A robot's column, 250 × 180 mm with 32 mm bevels, needs a lid that holds down a light ring and carries a laser scanner. From the lift screw's axis at the column's top face (y backwards), the column spans y = −46 to 134; four M4 threads lie at x = ±70, y = −6 and 98; the ring is 27 mm high with its inside 6 mm within the column's outline, and is lit from inside by an LED strip 8 mm wide and 2 mm thick, whose lead comes up on the −x side; and the scanner's 50 mm foot sits at (0, 40) on two M3 screws at x = ±13. The lift screw ends in a 10 mm hexagon at z = 11.5, which a socket wrench must reach without the lid coming off; 50 lids are needed a year.

One print in PA12 powder combines five jobs that would otherwise need brackets.

A 3 mm plate rests on the light ring. Four 13 mm bosses reach down to 0.5 mm above the column, with only 4.5 mm under the screw heads, so short M4 screws in deep wells hold the lid. The gap lets the screws press the plate onto the ring, which nothing else keeps from sliding: if the bosses reached 27 mm below the plate, as the ring does, one printed 0.3 mm too long would leave the ring loose by as much.

A hollow plinth with a 3 mm roof and sloping sides about 4 mm thick raises the scanner to z = 54. Its top is 160 × 130 mm and has a 16 mm hole for the scanner's plug.

Inside the ring hangs a skirt, 2.5 mm thick. The LED strip is stuck to its outside, 10 mm from the ring, which lets the single lights blur. A gap in the skirt passes the strip's lead.

An 18 mm hole over the lift screw continues as a tube to z = 17, which leads the wrench to the hexagon.

The part in FreeCAD (millimetres):

```python
"""Column cap, drawn in the robot's frame: the column's top face lies at z = 1668 and the lift screw's axis at y = 6."""

import math

import FreeCAD as App
import Part
from FreeCAD import Vector

CLEARANCE = {2.5: 2.9, 3: 3.4, 4: 4.5, 5: 5.5, 6: 6.6, 8: 9, 10: 11}
COUNTERBORE = {2.5: 5.2, 3: 6.2, 4: 7.6, 5: 9.2, 6: 10.8, 8: 14, 10: 17}
TOP_Z, TOP_T = 364, 8
COLUMN_X, COLUMN_Y, COLUMN_BEVEL, COLUMN_T, COLUMN_BEND = 125, (-40, 140), 32, 2, 4
FOOT_Z, FOOT_T = TOP_Z + TOP_T, 20
COLUMN_Z = (FOOT_Z + FOOT_T, 1668)
BAND_H = 27
CAP_H = 27
CAP_T = 3
BOSS_GAP = 0.5  # between the bosses and the column, so that the plate presses on the light ring
PLINTH = ((182, 170), (160, 130))  # foot and top of the cap's raised middle
BAND_STRIP, BAND_STRIP_Z, STRIP_GAP, CAP_SKIRT = (16, 2, 8), 10, (64, 88), 2.5  # inset, thickness and width of the LED strip, on a skirt under the cap; its lead passes the gap
HAND_WAY = 18
TOP_LIDAR_Y = 46
CAP_SCREWS = [(s * 70, y) for s in (1, -1) for y in (0, 104)]
LIFT_Y = 6
SCANNER_WAY = 16
Z = Vector(0, 0, 1)


def both(points):
    """A half outline and its mirror image."""
    return [*points, *((-x, y) for x, y in reversed(points) if x)]


def holes(places, d, depth, out=Z):
    """Cutters that go into the face, against its outward direction."""
    return [Part.makeCylinder(d / 2, depth, place, -out) for place in places]


def counterbored(places, d, depth, sink):
    return holes(places, CLEARANCE[d], depth) + holes(places, COUNTERBORE[d], sink)


def outline(points, z, radius):
    """A closed wire: a convex polygon at height z with rounded corners."""
    corners = [Vector(x, y, z) for x, y in points]
    arcs = []
    for a, p, b in zip([corners[-1], *corners], corners, [*corners[1:], corners[0]]):
        u, v = (a - p).normalize(), (b - p).normalize()
        half = u.getAngle(v) / 2
        reach = radius / math.tan(half)
        middle = p + (u + v).normalize() * (radius / math.sin(half) - radius)
        arcs.append((p + u * reach, middle, p + v * reach))
    edges = []
    for arc, following in zip(arcs, [*arcs[1:], arcs[0]]):
        edges.append(Part.Arc(*arc).toShape())
        edges.append(Part.LineSegment(arc[2], following[0]).toShape())
    return Part.Wire(edges)


def inset(points, d):
    """A convex polygon, drawn counter-clockwise, with every side moved in by d."""
    out = []
    for a, p, b in zip([points[-1], *points], points, [*points[1:], points[0]]):
        m, n = (Z.cross(Vector(*v) - Vector(*u)).normalize() for u, v in ((a, p), (p, b)))
        moved = Vector(*p) + (m + n) * (d / (1 + m.dot(n)))
        out.append((moved.x, moved.y))
    return out


def on(points, z):
    return [Vector(x, y, z) for x, y in points]


def column_points():
    (y0, y1), x, c = COLUMN_Y, COLUMN_X, COLUMN_BEVEL
    return both([(x - c, y0), (x, y0 + c), (x, y1 - c), (x - c, y1)])


def column_plan(d, z, radius=COLUMN_BEND + COLUMN_T):
    return Part.Face(outline(inset(column_points(), d), z, max(radius - d, 2)))


CAP_Z = COLUMN_Z[1] + BAND_H


def lidar_screws(y, z):
    return on([(s * 13, y) for s in (1, -1)], z)


def plinth(wall):
    """The cap's raised middle; with a wall, the room inside."""
    sections = [
        outline(both([(w / 2 - wall, sum(COLUMN_Y) / 2 + s * (d / 2 - wall)) for s in (-1, 1)]), z - wall, 8 - wall)
        for (w, d), z in zip(PLINTH, (CAP_Z + CAP_T, CAP_Z + CAP_H))
    ]
    return Part.makeLoft(sections, True, True)


def strip_plan(d, z):
    return column_plan(BAND_STRIP[0] + d, z, 2 * BAND_STRIP[0])


top, hem = CAP_Z + CAP_H, COLUMN_Z[1] + BAND_STRIP_Z - 1

cap = column_plan(2, CAP_Z).extrude(Z * CAP_T)
cap = cap.fuse(plinth(0)).cut(plinth(CAP_T))

# the skirt that carries the LED strip
skirt = strip_plan(BAND_STRIP[1], hem).extrude(Z * (CAP_Z + 2 - hem))
skirt = skirt.cut(strip_plan(BAND_STRIP[1] + CAP_SKIRT, hem).extrude(Z * (CAP_Z + 2 - hem)))
skirt = skirt.cut(Part.makeBox(COLUMN_X, STRIP_GAP[1] - STRIP_GAP[0], BAND_STRIP[2] + 2, Vector(-COLUMN_X, STRIP_GAP[0], hem)))

bosses = [
    Part.makeCylinder(6.5, BAND_H + CAP_H - 2 - BOSS_GAP, place)
    for place in on(CAP_SCREWS, COLUMN_Z[1] + BOSS_GAP)
]
# leads the wrench to the screw's hexagon
guide = Part.makeCylinder(HAND_WAY / 2 + 2, CAP_H + 8, Vector(0, LIFT_Y, top - 2), -Z)
cap = cap.fuse([skirt, *bosses, guide]).removeSplitter()

cap = cap.cut([
    *holes([Vector(0, LIFT_Y, top)], HAND_WAY, BAND_H + CAP_H),
    *counterbored(on(CAP_SCREWS, top), 4, 60, BAND_H + CAP_H - 5),
    *holes(lidar_screws(TOP_LIDAR_Y, top - CAP_T), CLEARANCE[3], CAP_T, -Z),
    *holes([Vector(0, TOP_LIDAR_Y, top)], SCANNER_WAY, CAP_T),
])

result = cap.removeSplitter()
Part.show(result)
```
